- Needed: 90,000 a year, three in each breaker contact.
- Job: a closed loop that presses six pairs of copper fingers inward, at 60° round an axis.
- Seats: round grooves of 3.1 mm radius across the fingers' backs, their floors 31.1 mm from the axis. Each pair is 5.6 mm wide.
- Force: 25 to 40 N inward on each pair, at rest and in service.
- Motion: the seats move out by up to 1.2 mm in service, and by 3.1 mm once, at fitting.
- Between pairs the loop must clear 6 mm posts, centred 26.5 mm from the axis and 14.5° from a pair.
- It must close in place, without being stretched over the 69 mm rings beside it.
- It encircles 630 A at 50 Hz.
- Outside limit: 85 mm in diameter.

The loop has to close in place, so it is an extension spring whose two end hooks link between two pairs. Spring-hard 316 wire is non-magnetic, as a loop round alternating current must be. It is wound straight, hooked and stress relieved; the shape here is the spring as it sits, stretched into a rounded hexagon.

A 6 mm coil fits the seats, measures 74 mm over the pairs and clears the posts by 0.5 mm. With 1.1 mm wire and 138.5 coils the rate is 0.79 N/mm. Stretched from 174.2 to 209.5 mm, it pulls 28 N, and a 60° turn presses each pair with the same force.

A lift of 1.2 mm at every pair lengthens the loop by 7.2 mm and brings 34 N. Fitting brings 28 + 6 × 3.1 × 0.79 = 43 N, about 540 MPa in the coils before the bend over a pair is added. There the coils' inner gaps are only 0.17 mm, so thicker wire would soon bind.

The part in CadQuery (millimetres):

```python
"""Garter spring."""

from math import cos, radians, sin, tan
import cadquery as cq

OVER_SPRINGS = 74
PAIRS = 6
PAIR_ANGLE = 360 / PAIRS
WIRE, COIL_D = 1.1, 6
COIL_R = (COIL_D - WIRE) / 2
LOOP_R = (OVER_SPRINGS - COIL_D) / 2  # to the coil's middle, at a pair
SPAN_COILS, CORNER_COILS = 10, 14  # straight between two pairs; curved over a pair
SIDE_COILS = SPAN_COILS + CORNER_COILS
FAN = PAIR_ANGLE / CORNER_COILS  # from coil to coil over a pair
PITCH = LOOP_R / (SPAN_COILS + 1 / radians(FAN))
INNER_PITCH = 2 * (LOOP_R - SPAN_COILS * PITCH - COIL_R) * tan(radians(FAN / 2))
JOINT_COILS = 5.5  # pitches that the linked hooks take; this sets them square to each other
COILS = PAIRS * SIDE_COILS - JOINT_COILS
NECK_TURN, NECK_ANGLE, NECK_R = 70, 120, 2.2  # the bend out of the last coil
HOOK_TURN, HOOK_R = -55, 2.4
JOINT = (10.05, 0.55, 180)  # pitches round the loop to the first coil; a hook's straight shank; degrees of its bow


def turned(x, y, z):
    return cq.Location((0, 0, 0), (x, y, z))


def wire_place(coils):
    """The wire so many coils round the loop, right-handed: y toward the coil's middle, z along the loop."""
    span = SPAN_COILS * PITCH
    side, along = divmod(coils, SIDE_COILS)
    fanned = round(max(along - SPAN_COILS, 0))
    advance = (along - SPAN_COILS - fanned) * (PITCH if along < SPAN_COILS else INNER_PITCH)
    corner = turned(0, 0, side * PAIR_ANGLE) * cq.Location((span * cos(radians(PAIR_ANGLE / 2)), span / 2, 0))
    middle = corner * turned(0, 0, fanned * FAN) * cq.Location((LOOP_R - span, advance, 0), (-90, 0, 0))
    return middle * turned(0, 0, 90 + 360 * coils) * cq.Location((0, -COIL_R, 0))


def wire_point(coils):
    return cq.Vector(*wire_place(coils).toTuple()[0])


def wire_heading(coils):
    return (wire_point(coils + 0.001) - wire_point(coils - 0.001)).normalized()


def arc(radius, angle):
    """An arc from the origin that sets off along x and bends toward y."""
    turns = (0, radians(angle / 2), radians(angle))
    return cq.Edge.makeThreePointArc(*[cq.Vector(radius * sin(a), radius * (1 - cos(a)), 0) for a in turns])


def spring_hooks(first, shank, wrap):
    """The hook before the first coil and the one after the last, linked; each runs from the coil to its tip."""
    neck = arc(NECK_R, NECK_ANGLE)
    neck_end = cq.Location(neck.endPoint().toTuple(), (0, 0, NECK_ANGLE))
    straight = cq.Edge.makeLine(cq.Vector(0, 0, 0), cq.Vector(shank, 0, 0)).moved(neck_end)
    bow = arc(HOOK_R, wrap).moved(neck_end * cq.Location((shank, 0, 0), (HOOK_TURN, 0, 0)))
    hook = [edge.moved(turned(NECK_TURN, 0, 0)) for edge in (neck, straight, bow)]
    start = wire_place(first) * turned(0, 180, 0)
    end = wire_place(first + COILS)
    return [edge.moved(start) for edge in hook], [edge.moved(end) for edge in hook]


def spring_path(first, shank, wrap):
    """Hook, one curve for each coil, hook. The joint lies toward +x."""
    start, end = spring_hooks(first, shank, wrap)
    marks = [first + n for n in (*range(int(COILS)), COILS)]
    headings = [start[0].tangentAt(0) * -1, *map(wire_heading, marks[1:-1]), end[0].tangentAt(0)]
    coils = [
        cq.Edge.makeSpline([wire_point(a + (b - a) * k / 8) for k in range(9)], tangents=ends, scale=False)
        for a, b, ends in zip(marks, marks[1:], zip(headings, headings[1:]))
    ]
    return cq.Wire.assembleEdges([*start, *coils, *end])


path = spring_path(*JOINT)

result = (
    cq.Workplane(cq.Plane(origin=path.positionAt(0), normal=path.tangentAt(0)))
    .circle(WIRE / 2)
    .sweep(path, isFrenet=True, transition="transformed")
)
```
